- The moving plate of a spring-applied brake: springs push it onto a lined disc, and a magnet pulls it back 0.2 mm.
- Magnet side: pole rings 30 to 50 and 68 to 90 mm in diameter. The pull must exceed 630 N.
- Six springs of 7 mm diameter press on it, about 100 N each, on a 79 mm circle at 30° and every 60°.
- Disc side: a friction ring from 52 to 70 mm diameter, which must bear fully.
- Three fixed posts, 7 mm in diameter, stand on the 79 mm circle at 60°, 180° and 300°. They guide the plate and take its share of the torque, 6.5 N m.
- A circlip with eyes to 33 mm diameter turns in the middle.
- Leads pass outside, from radius 46.5.
- Up to 110 °C; 4,000 a year.

The plate is part of the magnet's circuit, so it is mild steel, S235. The outline is flat and simple enough for the laser; grinding both faces then gives the flatness that a 0.2 mm stroke needs. Phosphating protects it without building a thick layer in the gap.

Thickness follows from the flux. Pulling 630 N takes about 1.05 mWb, which crosses the plate round the inner pole through π × 50 × 4.8 = 754 mm². That is 1.4 T; a much thinner plate would saturate.

The outside is 90 mm, like the outer pole, and covers the springs. The 35 mm bore clears the circlip's eyes.

Three notches, 7.4 mm wide and open at the rim, straddle the posts with 0.2 mm a side. Each takes 6.5 / (3 × 0.0395) = 55 N. They end at radius 35.8, just outside the friction ring, so the lining never runs over an edge.

CAD program (build123d, mm):

```python
"""Brake armature."""

from build123d import *

BRAKE_D = 90
BRAKE_PCD = 79
ARMATURE_T = 4.8
ARMATURE_BORE = 35
SPACER_D = 7
NOTCH_W = SPACER_D + 0.4
SPACER_ANGLES = (60, 180, 300)


def armature_outline():
    with BuildSketch() as outline:
        Circle(BRAKE_D / 2)
        Circle(ARMATURE_BORE / 2, mode=Mode.SUBTRACT)
        with Locations(*[Rot(Z=a) * Pos(BRAKE_PCD / 2 + NOTCH_W / 2, 0) for a in SPACER_ANGLES]):
            SlotCenterToCenter(NOTCH_W, NOTCH_W, mode=Mode.SUBTRACT)
    return outline.sketch


with BuildPart() as armature:
    extrude(armature_outline(), amount=ARMATURE_T)

result = armature.part
```
